Inside a welded bellows, an 18.9 mm shaft needs a fixed support. Datum z = 0 is the support's sealing face, on a 50 mm spot face with vacuum outside and room air within. The plate below is 7 mm thick, with a 29 mm hole, six M4 screws on a 36 mm circle, and a 4 mm dowel on the same circle at 30 degrees. A bronze liner, 24 mm outside and reaching z = 66, presses in from below. Its key has a head 6 mm wide, 13.1 mm from the axis. The bellows, 33 mm inside, has a 316L foot ring to be joined at z = 11. Against squirm, a steady ring among its folds, 30.4 mm inside and 3 mm wide, rides on the support between z = 34 and 64. The moving fork comes down to z = 73. A loose sleeve, with a lip 49.1 mm inside and 1.2 thick, lies at z = 0.5 and must be held captive. Side load is 30 N at z = 192. The bellows' air must get out past the liner. 400 a year.

The foot ring sets the material: 316 welds to 316L. The part is turned from bar, so the bore, spigot and bellows pilot share an axis.

A 28.96 mm spigot centres it in the plate. The O-ring groove, 42 mm inside and 1.5 deep for a 2 mm cord, lies outside the screw circle, so the tapped holes stay on the air side. Above it the foot is 49 mm wide for 2 mm, then steps out to 51.1 mm. That step traps the sleeve's lip with 0.3 mm of play. A step at 1.7 mm would leave none: 0.5 and 1.2 make the same 1.7 mm, and a lip slightly too thick would lift the sealing face off its seat. The 0.3 mm covers an error of 0.1 mm in each of the three heights.

A 32.9 mm pilot, 2 mm high, locates the foot ring for its seam. The 30 mm stem clears the bellows' folds by 1.5 mm and guides the steady ring with 0.2 mm a side. It rises to z = 67, which supports the whole liner, keeps the steady ring on the stem and stops 6 mm short of the fork.

A 6 mm keyway is broached the full length, with its floor 13.3 mm from the axis. It leads the key in, holds its head and lets the air out. The stem is 1.7 mm thick behind its middle and 1.4 mm at its corners. The spigot is thinnest, with 1.2 mm and 0.8 mm there. The dowel hole locates the broach.

CAD program (CadQuery, mm):

```python
"""Shaft guide."""

import cadquery as cq
from math import cos, radians, sin

LEAD_IN, SMALL_LEAD_IN = 0.5, 0.3
SLIP = 0.04  # play of a spigot in its bore
DOWEL_PRESS = 0.02
SPOT_FACE_DEPTH = 0.5
GUIDE_BORE_D = 29
GUIDE_PIN_D = 4
GUIDE_PIN_ANGLE = 30
GUIDE_SCREW_R = 18
GUIDE_SCREWS = 6
GUIDE_FLANGE_D, GUIDE_FLANGE_T, GUIDE_SPIGOT_L = 51.1, 11, 4.5
GUIDE_STEM_D, GUIDE_H = 30, 67  # clear of the fork at its lowest
GUIDE_RING_ID = 42
GUIDE_GROOVE_W = 2.7
GUIDE_GROOVE_DEPTH = 1.5
GUIDE_TAP_DEPTH, GUIDE_PIN_DEPTH = 8.5, 6
GUIDE_KEYWAY_W, GUIDE_KEYWAY_FLOOR = 6, 13.3
LINER_OD = 24
BELLOWS_ID = 33
BELLOWS_PILOT = 2
SLEEVE_LIP_D, SLEEVE_LIP_T = 49.1, 1.2  # captive under the guide
SLEEVE_LIP_PLAY = 0.3  # keeps a thick lip from lifting the sealing face


def half_section(points):
    """The half section of a round piece, from (diameter, z) corners."""
    return cq.Workplane("XZ").polyline([(d / 2, z) for d, z in points]).close()


GUIDE_PIN_XY = (GUIDE_SCREW_R * cos(radians(GUIDE_PIN_ANGLE)), GUIDE_SCREW_R * sin(radians(GUIDE_PIN_ANGLE)))


def pilot(d, start, end):
    """A spigot from a shoulder at start to its chamfered end."""
    back = LEAD_IN if end < start else -LEAD_IN
    return [(d, start), (d, end + back), (d - 2 * LEAD_IN, end)]


BELLOWS_PILOT_D = BELLOWS_ID - 0.1
GUIDE_REBATE_D, GUIDE_REBATE_H = SLEEVE_LIP_D - 0.1, SPOT_FACE_DEPTH + SLEEVE_LIP_T + SLEEVE_LIP_PLAY
GUIDE_FOOT = [
    *pilot(GUIDE_BORE_D - SLIP, 0, -GUIDE_SPIGOT_L)[::-1],
    (GUIDE_REBATE_D, 0),
    (GUIDE_REBATE_D, GUIDE_REBATE_H),
    (GUIDE_FLANGE_D - 2 * SMALL_LEAD_IN, GUIDE_REBATE_H),
    (GUIDE_FLANGE_D, GUIDE_REBATE_H + SMALL_LEAD_IN),
]
GUIDE_STEM = [
    (GUIDE_FLANGE_D, GUIDE_FLANGE_T - LEAD_IN),
    (GUIDE_FLANGE_D - 2 * LEAD_IN, GUIDE_FLANGE_T),
    *pilot(BELLOWS_PILOT_D, GUIDE_FLANGE_T, GUIDE_FLANGE_T + BELLOWS_PILOT),
    *pilot(GUIDE_STEM_D, GUIDE_FLANGE_T + BELLOWS_PILOT, GUIDE_H),
]
LINER_SEAT = [(LINER_OD + 2 * LEAD_IN, -GUIDE_SPIGOT_L), (LINER_OD, LEAD_IN - GUIDE_SPIGOT_L), (LINER_OD, GUIDE_H)]

groove = (
    cq.Workplane("XY")
    .circle(GUIDE_RING_ID / 2 + GUIDE_GROOVE_W)
    .circle(GUIDE_RING_ID / 2)
    .extrude(GUIDE_GROOVE_DEPTH)
)
screw_holes = (
    cq.Workplane("XY")
    .polarArray(GUIDE_SCREW_R, 0, 360, GUIDE_SCREWS)
    .circle(4 / 2)
    .extrude(GUIDE_TAP_DEPTH)
)
keyway = (
    cq.Workplane("XY", origin=(0, 0, -GUIDE_SPIGOT_L))
    .box(GUIDE_KEYWAY_FLOOR, GUIDE_KEYWAY_W, GUIDE_SPIGOT_L + GUIDE_H, centered=(False, True, False))
)

guide = (
    half_section([*GUIDE_FOOT, *GUIDE_STEM, *LINER_SEAT[::-1]])
    .revolve(360, (0, 0, 0), (0, 1, 0))
    .cut(groove)
    .cut(screw_holes)
    .copyWorkplane(cq.Workplane(cq.Plane((*GUIDE_PIN_XY, 0), (1, 0, 0), (0, 0, -1))))
    .pushPoints([(0, 0)])
    .cskHole(GUIDE_PIN_D - DOWEL_PRESS, GUIDE_PIN_D + 2 * SMALL_LEAD_IN, 90, GUIDE_PIN_DEPTH)
    .cut(keyway)
)

result = guide
```
